Sensor leads leave an instrument through two cable glands, M20 and M12, and this removable part carries them. It lies against the inner face of a 2 mm sloping sheet, held by two M4 screws from outside, 113 mm left and right of its centre. The glands sit 80 mm left (M20) and 80 mm right (M12) of the same centre. The sheet has three windows there, all 42 mm high: two are 42 mm wide, centred on the glands, and one is 85 mm wide, centred 11 mm to the right. Flat room behind the sheet is 270 x 58 mm. Someone may tug a lead outward with 50 N, and the outside is wiped with ethanol. The yearly need is 300.

The panel must cover three windows, hold two glands and come off without loose nuts inside. A flat 2 mm 304 plate, laser cut, is enough; it needs no bend.

At 244 x 52 mm it overlaps the windows by 5 mm above and below and by 21 mm at the ends, where the screws go. That stays inside the flat room. Because it lies behind the sheet, an outward tug on a lead presses it against the windows' rims, and the screws hardly feel the 50 N.

The gland holes are 20.3 and 12.3 mm, so each gland drops in and is held by its own nut. The screws come from outside and nobody can reach behind the sheet easily, so the 5.4 mm holes at ±113 mm take M4 clinch nuts. They leave 6.3 mm of metal to the plate's ends. The corners are rounded to 3 mm.

CAD program (OpenSCAD, mm):

```openscad
// Sensor panel.

$fn = 96;

T = 2;
GLAND_X = 80;
GLAND_DS = [20, 12];
SENSOR_PANEL = [244, 52];
PANEL_SCREW_X = 113;
CLINCH_4 = 5.4;
CORNER_R = 3;
eps = 0.01;

module holes(d, depth, places) {
    for (p = places)
        translate([p[0], p[1], -depth - eps])
            cylinder(d = d, h = depth + 2 * eps);
}

difference() {
    translate([0, 0, -T])
        linear_extrude(T)
            offset(r = CORNER_R)
                square(SENSOR_PANEL - 2 * [CORNER_R, CORNER_R], center = true);
    holes(GLAND_DS[0] + 0.3, T, [[-GLAND_X, 0]]);
    holes(GLAND_DS[1] + 0.3, T, [[GLAND_X, 0]]);
    holes(CLINCH_4, T, [[-PANEL_SCREW_X, 0], [PANEL_SCREW_X, 0]]);
}
```
